On each side of a worm reducer a rope drum turns, and its inner end has no flange. This part stands still there and does the flange's job; it also carries a curved guard that keeps slack rope on the drum. Datum is the drum's axis on the reducer's side face. From that face a round pilot of 110 mm diameter stands out 1.8 mm, with four M10 threads on a 130 mm circle. On one side an encoder flange is clamped on top and must seat flat; its 5 mm cable leaves the rim outward, between this part and the drum, 25 degrees below the guard's lower end. The drum starts 10 mm from the face; its barrel is 159.4 mm in diameter. The guard is 1.9 mm sheet with an inner radius of 82.4 mm, over 170 degrees. Only a slack 3.2 mm rope touches the part. Yearly need: 32.

With almost no load, the fits decide. The part's base is a flat ring, laser-cut from 1.9 mm S235. That thickness just covers the 1.8 mm pilot, so the encoder's flange lies on the ring and not on the pilot. Only 0.1 mm is left for this, and sheet can be rolled thinner by more than that: measure it before cutting, and use none under 1.85 mm. The bore of 110.3 mm centres it.

The outside is 184 mm, which stands 12 mm above the barrel, almost four rope diameters. The ring alone stays 8 mm clear of the turning drum. That is too much: a slack 3.2 mm rope can slip off the barrel into the gap, and the load drops when the rope pulls tight again. So a collar stands on the side toward the drum, cut from 6.35 mm S235 plate with a 152 mm bore and a 162 mm outside. The gap is then 10 - 1.9 - 6.35 = 1.75 mm, too narrow for the rope, and the collar clears the guard by 1.4 mm and the encoder's 150 mm flange by 1 mm. Where the encoder's cable leaves, the collar is cut through, 8 mm wide; a rope bridges that, so the cut does no harm on the reducer's other side. The collar is tacked to the ring round its outside, where the guard leaves it open, with a tack at each side of the cut.

Two slots of 2.5 x 8.3 mm, just beyond the ends of the guard's arc, take tabs on the guard, which is then welded. The four 11 mm holes lie symmetrically about the guard's middle, so one shape serves both sides of the reducer. Tumbling takes off the burrs, which would otherwise fray a rope or tilt the encoder.

CAD program (CadQuery, mm):

```python
"""Keeper cheek. A standing flange for the drum's inner end, on the reducer's pilot."""

import cadquery as cq

SKIN = 1.9
HEAVY = 6.35
SIDE_PCD = 130
SIDE_PILOT = 110
DRUM_FLANGE = 184
KEEPER_R = 82.4
KEEPER_ARC = 170
KEEPER_LAND = 12
KEEPER_TAB = 8
COLLAR = (152, 162)  # bore, outside: between the encoder's flange and the guard
CABLE_CUT, CABLE_AT = 8, -25  # width, degrees from the guard's lower end
TAB_PLAY = 0.3
LOW = (True, True, False)

flange = (
    cq.Workplane("XY")
    .circle(DRUM_FLANGE / 2)
    .circle((SIDE_PILOT + 0.3) / 2)
    .polarArray(SIDE_PCD / 2, KEEPER_ARC / 2, 360, 4)
    .circle(11 / 2)
    .extrude(SKIN)
)

for angle, way in ((0, -1), (KEEPER_ARC, 1)):
    slot = (
        cq.Workplane("XY")
        .box(SKIN + 2 * TAB_PLAY, KEEPER_TAB + TAB_PLAY, SKIN, centered=LOW)
        .translate((KEEPER_R + SKIN / 2, way * KEEPER_LAND / 2, 0))
        .rotate((0, 0, 0), (0, 0, 1), angle)
    )
    flange = flange.cut(slot)

# tacked on; keeps a slack rope out of the gap to the drum
collar = (
    cq.Workplane("XY", origin=(0, 0, SKIN))
    .circle(COLLAR[1] / 2)
    .circle(COLLAR[0] / 2)
    .extrude(HEAVY)
)
# the encoder's cable leaves here
cable_cut = (
    cq.Workplane("XY", origin=(0, 0, SKIN))
    .box(COLLAR[1], CABLE_CUT, HEAVY, centered=(False, True, False))
    .rotate((0, 0, 0), (0, 0, 1), CABLE_AT)
)

result = flange.union(collar.cut(cable_cut))
```
